The rover's battery must stay down over bumps, yet come out by hand without tools. Design the keeper that slides on the post in front of it.

Datum: the post's axis, level with the battery's top. The post is 16 mm square tube. The battery weighs 2.4 kg and measures 65 mm from front to back. Its front face is 14.7 mm behind the axis, and its terminals are 60 mm to one side. A foam pad 12 mm wide and 24 mm long, squeezed to 4 mm, goes between keeper and battery.

The post has two level 5.2 mm cross holes, 13 and 33 mm up, one for holding and one for parking. A bought 5 mm detent pin with a 30 mm grip fits them, and is pushed in from the left. The next part on the post starts 49.8 mm up. A hard bump lifts the battery with about 50 N. One a year, for outdoor use.

The keeper is a sleeve with a finger. The sleeve is 28 mm square and 18 mm high, so when it is parked 20 mm up it still clears the part above by 7.8 mm. Its 16.4 mm bore slides freely on the post.

The finger reaches 40 mm from the post's axis, which puts 25 mm of it over the battery. It is 12 mm wide, like the pad, and well away from the terminals. It tapers from 18 mm high at the sleeve to 6 mm at the tip. The finger ends 7 mm short of the battery's middle, which is 47 mm behind the post's axis. It still holds the battery: to lift its rear edge, a bump must press its front lower edge onto its seat, so it tips only as far as the pad gives. From that front edge it is 32.5 mm to the battery's middle and 13.3 mm to the pad's, so the pad takes 50 × 32.5 / 13.3 = 122 N. That acts 14 mm from the sleeve, and the stress is 122 × 14 / (12 × 18² / 6) = 2.6 MPa, low for ASA.

The pin's grip is 30 mm and the sleeve only 28, so a 1.5 mm rib on the left face takes up most of the difference. The pin's hole is 5.2 mm, at mid-height. I print it in ASA on its underside, so the finger bends along the layers and not across them.

The part in build123d (millimetres):

```python
"""Battery keeper. The origin is on the post's axis at the sleeve's underside, 4 mm above the battery's top; X points forward, away from the battery, Y to the left and Z up."""

from build123d import *

TUBE = 16
SOCKET = TUBE + 0.4  # slides on the tube
JOINT, JOINT_ROUND = 28, 7  # the sleeve's width and corner radius
LEAD_IN = 0.6
KEEPER_H = 18
KEEPER_REACH = 40
KEEPER_W = 12
KEEPER_PIN_HOLE = 5.2
KEEPER_RIB = 1.5
MAX = (Align.CENTER, Align.CENTER, Align.MAX)
X, Y, Z = Vector(1, 0, 0), Vector(0, 1, 0), Vector(0, 0, 1)
O = Vector(0, 0, 0)


def facing(origin, way):
    """The plane at origin that looks along way, upright or level."""
    return Plane(origin, Z.cross(way) if abs(way.Z) < 0.99 else X, way)


def seat(origin, way):
    """The place of a screw, nut or washer whose own z points along way."""
    return Location(facing(Vector(origin), way))


KEEPER_PIN_SEAT = seat((0, JOINT / 2 + KEEPER_RIB, KEEPER_H / 2), Y)


def square(plane, size, radius=0):
    with BuildSketch(plane) as section:
        RectangleRounded(size, size, radius) if radius else Rectangle(size, size)
    return section.sketch


def sleeve(start, way, length, size=JOINT, radius=JOINT_ROUND):
    """The rounded body round a tube."""
    extrude(square(facing(start, way), size, radius), amount=length, dir=way)


def socket(mouth, way, depth, size=SOCKET, both_ends=False):
    """The square room for a tube, with its lead-in."""
    extrude(square(facing(mouth, way), size), amount=depth, dir=way, mode=Mode.SUBTRACT)
    for start, inward in [(mouth, way), (mouth + way * depth, -way)][: 1 + both_ends]:
        loft([square(facing(start, inward), size + 2 * LEAD_IN), square(facing(start + inward * LEAD_IN, inward), size)], ruled=True, mode=Mode.SUBTRACT)


def bore(place, d, depth):
    """A flat-bottomed hole under a seat."""
    with Locations(place):
        Cylinder(d / 2, depth, align=MAX, mode=Mode.SUBTRACT)


with BuildPart() as keeper:
    sleeve(O, Z, KEEPER_H)
    with BuildSketch(Plane.XZ):  # the finger over the battery
        Polygon((0, 0), (0, KEEPER_H), (-JOINT / 2, KEEPER_H), (-KEEPER_REACH, KEEPER_H / 3), (-KEEPER_REACH, 0), align=None)
    extrude(amount=KEEPER_W / 2, both=True)
    with Locations(KEEPER_PIN_SEAT):  # makes up the pin's grip
        Box(KEEPER_W, KEEPER_H, KEEPER_RIB, align=MAX)
    socket(O, Z, KEEPER_H, both_ends=True)
    bore(KEEPER_PIN_SEAT, KEEPER_PIN_HOLE, JOINT + KEEPER_RIB)

result = keeper.part
```
